A sweeping roller throws grit forward into a drawer that the caretaker pulls out sideways. This part is the drawer's trough; two flat end walls, 1.5 mm thick, close it. Distances are ahead of the roller's axis, heights above the floor.

- Roller: 70 mm across, axis 35 high.
- Cover above: underside 76.5 high; its front lip hangs at 104.5 ahead.
- Guide rail: level at height 15.5 from 43.5 to about 58 ahead, then rising forward at 30 degrees; an upright edge at 43.5.
- Side brushes turn below, axes 138 ahead: up to 33 high within 42 mm of their axes, falling to 5 at 92 mm.
- End walls: inner faces 434 mm apart.
- Hold at least 0.7 litres with the level 2 mm below the edge that grit flies over; carry 20 N.
- Light in the hand, proof against grit and damp litter.
- 300 a year.

The brushes below settle the section. A flat floor would hit their hubs, so only the 13 mm next to the roller lie level, at height 15.5. From there the floor climbs at 30 degrees, parallel to the rail, and reaches 42.6 at the front.

The edge facing the roller ends at 62, 8 mm below the roller's top, and leaves a mouth of 14.5 mm under the cover. The front wall goes up to 73 to catch what flies across, with 3.5 mm of air above it. Filled to height 60, the section holds about 1,850 mm², times 434 mm: 0.80 litres.

It is one strip of 1.5 mm 5052 aluminium with three bends, all open enough for a plain brake. This alloy bends and welds well, needs no paint that grit would scour, and keeps the drawer light. The end walls are welded on and dressed flush, so that it slides.

The model, in build123d:

```python
"""Debris tray. It holds 0.8 litres of grit and litter up to 2 mm under its sill, and is drawn out on the right.

Origin on the floor under the middle of the roller; ahead is -y, right is -x, up is z."""

import math
from build123d import *

Z = Vector(0, 0, 1)
SHEET = 1.5
SWEEP_HALF = 222
HOOD_LOW = 14
TRAY_REAR, TRAY_KNEE, TRAY_FRONT, TRAY_SILL, TRAY_TOP, TRAY_SLOPE = -44, -57, -104, 62, 73, math.tan(math.radians(30))  # it slopes up over the side brushes
TRAY_MAGNET = (25, 7)
TRAY_ENDS = (SHEET - SWEEP_HALF, SWEEP_HALF - TRAY_MAGNET[1] - SHEET)


def folded(path, t, start, end, on):
    """A bent strip: the sheet lies to the left of the path, and each bend has an inside radius of t."""
    points = [Vector(p) for p in path]
    ways = [(b - a).normalized() for a, b in zip(points, points[1:])]
    lefts = [Z.cross(w) for w in (ways[0], *ways, ways[-1])]
    others = [p + (a + b) * (t / (1 + a.dot(b))) for p, a, b in zip(points, lefts, lefts[1:])]
    with BuildSketch(on.offset(start)) as section:
        Polygon(*points, *others[::-1], align=None)
        for k in range(1, len(points) - 1):
            radii = (2 * t, t) if ways[k - 1].cross(ways[k]).Z > 0 else (t, 2 * t)
            for corner, r in zip((points[k], others[k]), radii):
                fillet(section.vertices().sort_by_distance(corner)[0], r)
    extrude(section.sketch, end - start)


def tray_floor(front, out=0, play=0):
    """The tray's underside from a place on its slope to the rear wall, or a line outside it."""
    knee, low = TRAY_KNEE - play, HOOD_LOW + SHEET - out
    return [(front, low + (knee - front) * TRAY_SLOPE), (knee, low), (TRAY_REAR + out + play / 2, low)]


TRAY_SECTION = [(TRAY_FRONT, TRAY_TOP), *tray_floor(TRAY_FRONT), (TRAY_REAR, TRAY_SILL)]

with BuildPart() as tray:
    folded(TRAY_SECTION, SHEET, *TRAY_ENDS, Plane.YZ)

result = tray.part
```
